The ampoule of a crystal furnace stands on a post that has to be centred under the furnace's bore. This piece carries the post on the lift's shelf. Sizes are from the post's nominal axis.
- Post: threaded M12 over its length, upright. Its height is set by turning, then locked with a nut.
- Shelf: a flat tongue, 120 mm wide, from 25 to 77 mm to the left of the axis. There a step rises. Two M6 threads lie 52 mm to the left, 29 mm to either side.
- Washers for these screws: 17 mm across, 3 mm thick.
- The post must be adjustable by 2 mm in every level direction.
- Payload is 10 kg. In a jam the post is pushed or pulled along its axis with 2,100 N.
- 12 a year, in dry room air.

Adjustment comes from the screw holes. They are 10 mm for M6 screws, which gives 2 mm each way, and the 17 mm washers still cover them at the limit. The plate ends 75 mm from the axis, so it can also move 2 mm toward the shelf's step.

It is milled from 6061-T6, 103 × 120 × 12 mm. The thickness gives the post one diameter of M12 thread, and the nut locks it from above.

The post stands 25 mm beyond the tongue, so the plate works as a bracket. The worst load is a pull upward, when the ampoule sticks on the way down. At the screws that makes 2,100 N × 52 mm = 109 N m. Beside the two 10 mm holes 100 mm of width remain in all, or 2,400 mm³, hence 46 MPa. The alloy yields at about 240 MPa.

Two 4.5 mm holes beside the post are spare.

The part in CadQuery (millimetres):

```python
"""Post plate."""

import cadquery as cq

CARRIAGE_W = 120
POST_PLATE_XS, POST_PLATE_T, POST_SCREW_X, POST_SCREW_Y, POST_SCREW_HOLE = (-75, 28), 12, -52, 29, 10
POST_SPARE_HOLE, POST_SPARE_Y = 4.5, 31
POST_D = 12
BOTH = (-1, 1)

plate = (
    cq.Workplane("XY")
    .moveTo(sum(POST_PLATE_XS) / 2, 0)
    .rect(POST_PLATE_XS[1] - POST_PLATE_XS[0], CARRIAGE_W)
    .extrude(POST_PLATE_T)
    .pushPoints([(0, 0)])
    .circle(POST_D / 2)
    .cutThruAll()
    .pushPoints([(POST_SCREW_X, s * POST_SCREW_Y) for s in BOTH])
    .circle(POST_SCREW_HOLE / 2)  # 2 of play each way centres the post under the bore
    .cutThruAll()
    .pushPoints([(0, s * POST_SPARE_Y) for s in BOTH])
    .circle(POST_SPARE_HOLE / 2)
    .cutThruAll()
)

result = plate
```
